In a coating robot's elbow, cables pass through the middle of a greased gear reducer. We need the piece that keeps grease and cables apart.

Measure from the joint face between lower arm and reducer output, positive toward the motor. Both sides have a recess 46 mm across and 5 deep at this face, and both stand still relative to your part. The arm's cable hole is 28 mm. Inside the reducer the way is 31 mm wide up to z = 14, then 32 mm. It ends at the elbow housing's inner face at z = 94. From z = 14 to 75 its wall is the reducer's input shaft and gear wheel, which turn at over 1100 rpm.

The housing and its shaft seal, 30 x 40 x 7 at z = 77 to 84, turn round your part through 180 degrees at up to 192 degrees/s. The harness is 20 mm thick and twists as the joint moves. The reducer must still seat fully on the arm. 200 a year.

The seal sets the outside at 30 mm. A 25 mm bore leaves a 2.5 mm wall and 5 mm of freedom for the 20 mm harness. Both mouths are chamfered 1 mm so that the twisting cores meet no sharp edge.

A collar 45.97 mm across lies half in the arm and half in the reducer, which traps the tube without a screw. It runs from z = -5 to 4.75. The missing 0.25 mm ensures that the reducer seats on the arm and not on the collar; sealant fills the gap.

The tube ends at z = 93, 9 mm past the seal and 1 mm short of the housing's face. Apart from the seal, it clears the turning parts by 1 mm all round.

It is turned from thick-walled C45 tube and nickel plated. Before plating, the lip's track from z = 75 to 86 is plunge-ground to Ra 0.2 to 0.8 µm, because the fine spiral that turning leaves would carry grease past the lip. The lip slides at only 3.35 rad/s × 15 mm = 50 mm/s, so the surface is not hardened.

The model, in CadQuery:

```python
"""Elbow tube."""

import cadquery as cq

FIT = 0.03  # play of a pilot, taken off the spigot

# Heights run from the carrier's face toward the motor.
motor_z = 94
tube = 30
collar = 46

COLLAR = 5
COLLAR_ROOM = 0.25  # over a tube's collar, so that the carrier always seats on its link; flange sealant fills it

# The cable tube of a main joint.
bore, end = tube - 5, motor_z - 1

result = (
    cq.Workplane("XY", origin=(0, 0, -COLLAR))
    .circle((collar - FIT) / 2)
    .extrude(2 * COLLAR - COLLAR_ROOM)
    .union(cq.Workplane("XY").circle(tube / 2).extrude(end))
    .cut(cq.Workplane("XY", origin=(0, 0, -COLLAR)).circle(bore / 2).extrude(end + COLLAR))
    .faces(">Z").edges().chamfer(1)
    .faces("<Z").edges(cq.selectors.RadiusNthSelector(0)).chamfer(1)
    .edges(cq.selectors.RadiusNthSelector(-1)).chamfer(0.5)
)
```
